The lid of a steel glue tank turns on an M8 bolt, and we need the fixed half of that hinge. Measured from the bolt's axis, the tank's outer wall is 14.5 mm inward. The lid's arm is 22 mm thick, centred on the bolt, and stands upright when the lid is shut. It straddles the fixed half with a slot 15.6 mm wide, which ends 22 mm above the bolt; the arm's foot is 10 mm below it. Under pressure the bolt pulls up with 6.6 kN. The lid opens outward, must stop at 90 degrees, and then rests there with about 3 N m. The tank is welded and coated; 300 a year.

Hinge and stop can be one flat piece, so I cut it from 15 mm S235 plate by laser and weld it to the tank. It has 0.3 mm of play on either side in the arm's slot, and an 8.2 mm hole is drilled for the bolt. Rolled plate of 15 mm may be up to 1 mm thicker, though, and would then not enter the 15.6 mm slot, so a lug over 15 mm is milled to 15 mm before it is welded on.

At the wall the lug is 37 mm high. The pull of 6.6 kN at 14.5 mm bends it with 96 N m, or 28 MPa. Above the hole 8.9 mm of plate remains, which is sheared at about 25 MPa.

A tail reaches 34 mm outward, with its top 11 mm below the bolt. That is half the arm's thickness, so the open arm lies flat on it at exactly 90 degrees. The slot ends at 22 mm, so the last 12 mm of tail meet solid arm. The lug's upper corner is under 17 mm from the bolt, so the end of the slot clears it as the lid opens.

The part in OpenSCAD (millimetres):

```openscad
// Hinge lug. The open lid's arm lies on its tail. Drawn lying flat: Z is the bolt's axis, X points outward from the tank and Y points up.

$fn = 96;

TANK_D = 159;
PIN_X = 94;
ARM_T = 22;
LUG_T = 15;
BOLT_D = 8.2;
eps = 0.01;

root = TANK_D / 2 - PIN_X;

function xy(p) = [p[0], p[1]];
function unit(v) = v / norm(v);

// The arc of radius r that rounds corner p between its neighbours a and b.
function arc(a, p, b, r) =
    let (
        u = unit(a - p),
        v = unit(b - p),
        half = acos(u * v) / 2,
        centre = p + unit(u + v) * r / sin(half),
        start = p + u * r / tan(half) - centre,
        from = atan2(start[1], start[0]),
        sweep = sign(cross(v, u)) * (180 - 2 * half),
        steps = ceil($fn / 4)
    )
    [for (i = [0 : steps])
        let (t = from + sweep * i / steps)
        centre + r * [cos(t), sin(t)]];

// A polygon through points [x, y] or [x, y, corner radius].
module outline(points) {
    n = len(points);
    polygon([
        for (i = [0 : n - 1])
            let (p = points[i])
            each len(p) > 2
                ? arc(xy(points[(i + n - 1) % n]), xy(p), xy(points[(i + 1) % n]), p[2])
                : [p]
    ]);
}

difference() {
    linear_extrude(height = LUG_T, center = true)
        outline([
            [root, -24],
            [10.5, -24],
            [34, -18, 2],
            [34, -ARM_T / 2],
            [10.5, -ARM_T / 2, 3.2],
            [10.5, 13, 2],
            [root, 13]
        ]);
    cylinder(d = BOLT_D, h = LUG_T + 2 * eps, center = true);
}
```
